This part keeps a servomotor's front bearing from moving forward out of its flange. Stations run from the mounting face, rearward positive.

- The bearing is 8 x 22 x 7 mm, with its front face at +0.3. Its inner ring, 12.5 mm across, turns at up to 6000 rpm and must not be touched.
- The flange's floor round the bearing lies at +0.7.
- The part sits inside the flange's pilot, which is 30 mm outside and ends at -2.5. It may use up to 28.5 mm of diameter there and must not stand proud.
- A snap ring 10 mm across goes onto the shaft through the part, after it is fitted.
- Forward load: 82 N running, about 180 N if the parcel is dropped.
- It must come out again for a new bearing. 30,000 a year.

I make it a threaded ring, 28 mm with a pitch of 0.5 mm. The fine thread leaves about 1 mm of the pilot's wall, and the ring can be unscrewed. Medium-strength thread lock keeps it from working loose, because the aluminium flange, when warm, grows more than the steel bearing and eases the clamping. It is turned from free-cutting steel bar and blackened.

The space from the bearing to the pilot's front is 2.8 mm, but a ring that filled it would be flush only at the drawn sizes. With a tolerance of ±0.1 mm on its height and the same on the pilot's, it could stand 0.2 mm proud, which is not allowed. So I make it 2.5 mm high, ±0.1 mm: its front lies 0.3 mm behind the pilot's, and at worst still 0.1 mm. The bearing stands 0.4 mm ahead of the flange's floor, so the ring always tightens on the bearing and not on the flange.

Its rear face is recessed by 0.4 mm inside 19 mm, so it presses on the outer ring alone and clears the turning one. The 13 mm bore lets the snap ring through. Four holes, 2.2 mm wide and 1.2 mm deep, take a pin spanner.

CAD program (build123d, mm):

```python
"""Bearing retainer. z = 0 is its front face, 2.2 ahead of the mounting face; Z points to the rear."""

from build123d import *

LEAD_IN = 0.3
PILOT_H = 2.5
RETAINER_D = 28
RETAINER_BORE = 13
RETAINER_RECESS = 0.4
RETAINER_SUNK = 0.3  # its front lies this far behind the pilot's, so that no tolerance lets it stand proud
SPANNER_R, SPANNER_D, SPANNER_DEPTH = 11.3, 2.2, 1.2
FRONT_BEARING_AT = 0.3
FRONT_LIP_D = 19
MIN_Z = (Align.CENTER, Align.CENTER, Align.MIN)


def turned(*points):
    """A half section of (radius, z) points, ready to revolve about Z; a third number rounds that corner."""
    with BuildSketch(Plane.XZ) as section:
        Polygon(*[p[:2] for p in points], align=None)
        for r, z, radius in (p for p in points if len(p) == 3):
            fillet(section.vertices().sort_by_distance((r, z, 0))[0], radius)
    return section.sketch


r, high = RETAINER_D / 2, PILOT_H + FRONT_BEARING_AT - RETAINER_SUNK
with BuildPart() as retainer:
    revolve(turned((RETAINER_BORE / 2, 0), (r - LEAD_IN, 0), (r, LEAD_IN), (r, high - LEAD_IN), (r - LEAD_IN, high), (FRONT_LIP_D / 2, high),
                   (FRONT_LIP_D / 2, high - RETAINER_RECESS), (RETAINER_BORE / 2, high - RETAINER_RECESS)), Axis.Z)
    with PolarLocations(SPANNER_R, 4, 45):
        Cylinder(SPANNER_D / 2, SPANNER_DEPTH, align=MIN_Z, mode=Mode.SUBTRACT)

result = retainer.part
```
